One piece is to return all 23 keys of a keypad and close their contacts. Datum: case centre, z from the top contact film, mm.

Keys: x ±9.75, ±29.25; y 42.3, 22.5, 3, −16.5, −36, −55.5; but one key at (29.25,−45.75) replaces the last two at x 29.25.
Key stems, 7.2×6.8, end at z 4.2 and travel 2.5. Preload them 0.2. Peak force 0.4 to 0.8 N.
Contacts close when the film is pushed down 0.1, well before the stop.
Housing collars, 12.9 inside, rest at z 0.8 round each key.
Pins 3.0: (±19.5,32.4), (0,−45.75). Bosses 4.6: (±19.5,12.75), (±19.5,−26.25).
Four film tracks, 2 apart, centred (−3,52.5), need constant pressure; a housing rib ends there at z 1.6.
Room: x ±41.5, y −65.5 to 55.4.

Keep drops off the films. 5 million strokes; 200,000 a year.

Silicone of 40 Shore A, compression moulded as one sheet: it covers the films and places every dome at once. The sheet is 0.8 mm thick to meet the collars.

Each dome is a cone with a 0.5 mm wall, 12.4 mm across its foot, so it fits inside the collar. The wall buckles and gives the key its drop in force; I estimate a 0.56 N peak, to be tested along with life.

The crown stands 4.4 mm high, which gives 0.2 mm of preload. A 2 mm nub hangs 1.9 mm above the film, so contact comes after 1.9 + 0.1 − 0.2 = 1.8 mm. The crown is hollow, and its 0.6 mm floor yields over the remaining 0.7 mm.

Air leaves by grooves 0.3 mm deep in the underside, open only at the rear edge. A bar 2 mm high is pushed down 0.4 mm by the rib and presses the tracks. Pin holes are 3.0 mm, a close fit; boss holes are 5.6 mm.

The part in CadQuery (millimetres):

```python
"""Dome sheet."""

from math import atan2, cos, sin
import cadquery as cq

LENGTH = 150
PITCH = 19.5
COLUMNS = [(i - 1.5) * PITCH for i in range(4)]
ROWS = [42.3] + [22.5 - i * PITCH for i in range(5)]
LAYOUT = [["home", "tab", "mail", "calculator"],
          ["num lock", "divide", "times", "backspace"],
          ["seven", "eight", "nine", "minus"],
          ["four", "five", "six", "plus"],
          ["one", "two", "three"],
          ["zero", "space", "point"]]
SHORT_KEYS = {name: (x, ROWS[0]) for name, x in zip(LAYOUT[0], COLUMNS)}
SQUARE_KEYS = {name: (x, y) for row, y in zip(LAYOUT[1:], ROWS[1:]) for name, x in zip(row, COLUMNS)}
ENTER = (COLUMNS[3], ROWS[4] - PITCH / 2)
KEYS = {**SHORT_KEYS, **SQUARE_KEYS, "enter": ENTER}
FILM_W, FILM_FRONT, FILM_REAR, FILM_R = 80, -64.5, 55, 3
TAIL_X = 3
FINGER_PITCH = 2
FINGERS_X = [TAIL_X + (i - 4.5) * FINGER_PITCH for i in range(10)]
LINK_X = (FINGERS_X[0] + FINGERS_X[3]) / 2
LINK_Y = 52.5
LINK_W = 8.4
SHEET_T = 0.8
DOME_D = 10.8
DOME_H = 4.4
DOME_WALL = 0.5
CROWN_D, CROWN_Z, CROWN_BORE, CROWN_FLOOR = 5.2, 3, 3.6, 0.6
NUB_D, NUB_ROOT_D, NUB_GAP = 2, 2.4, 1.9  # the films meet by 1.8 of the stroke: the gap and the spacer, less the preload
VENT_W, VENT_H = 1.6, 0.3
BAR_W = 2.4
BAR_H = 2
BOSS_HOLE = 5.6
FIELD_SCREWS = [(x, y - PITCH / 2) for y in (ROWS[1], ROWS[3]) for x in (-PITCH, PITCH)]
PIN_D = 3
FILM_PINS = [(-PITCH, (ROWS[0] + ROWS[1]) / 2), (PITCH, (ROWS[0] + ROWS[1]) / 2), (0, ENTER[1])]


def layer_outline(pin_hole):
    """The outline of the films and the dome sheet, with holes for the pins and bosses."""
    return (
        cq.Sketch()
        .push([(0, (FILM_FRONT + FILM_REAR) / 2)])
        .rect(FILM_W, FILM_REAR - FILM_FRONT)
        .reset()
        .vertices()
        .fillet(FILM_R)
        .reset()
        .push(FILM_PINS)
        .circle(pin_hole / 2, mode="s")
        .reset()
        .push(FIELD_SCREWS)
        .circle(BOSS_HOLE / 2, mode="s")
        .reset()
    )


def dome():
    """A conical wall that buckles, and a hollow crown whose floor carries the nub and gives the overtravel."""
    foot, crown, floor = DOME_D / 2, CROWN_D / 2, CROWN_Z + CROWN_FLOOR
    slope = atan2(CROWN_Z - SHEET_T, foot - crown)
    toe, shoulder = foot + DOME_WALL / sin(slope), CROWN_Z + DOME_WALL / cos(slope)
    return (
        cq.Workplane("XZ")
        .polyline([(foot, SHEET_T), (toe, SHEET_T), (crown, shoulder), (crown, DOME_H), (CROWN_BORE / 2, DOME_H), (CROWN_BORE / 2, floor),
                   (0, floor), (0, NUB_GAP), (NUB_D / 2, NUB_GAP), (NUB_ROOT_D / 2, CROWN_Z), (crown, CROWN_Z)])
        .close()
        .revolve(360, (0, 0, 0), (0, 1, 0))
    )


key_places = list(KEYS.values())
outline = layer_outline(PIN_D).push(key_places).circle(DOME_D / 2, mode="s").reset()
sheet = cq.Workplane("XY").placeSketch(outline).extrude(SHEET_T)

one = dome().val()
domes = cq.Workplane("XY").pushPoints(key_places).eachpoint(lambda loc: one.moved(loc))
sheet = sheet.union(domes)

link = cq.Workplane("XY", origin=(LINK_X, LINK_Y, 0)).box(LINK_W, BAR_W, BAR_H, centered=(True, True, False))
sheet = sheet.union(link)

# grooves let the air out of the domes; they open only at the rear, away from spills
vents = (
    cq.Workplane("XY")
    .pushPoints([(x, ROWS[-1]) for x in COLUMNS])
    .box(VENT_W, LENGTH, VENT_H, centered=(True, False, False))
)
result = sheet.cut(vents)
```
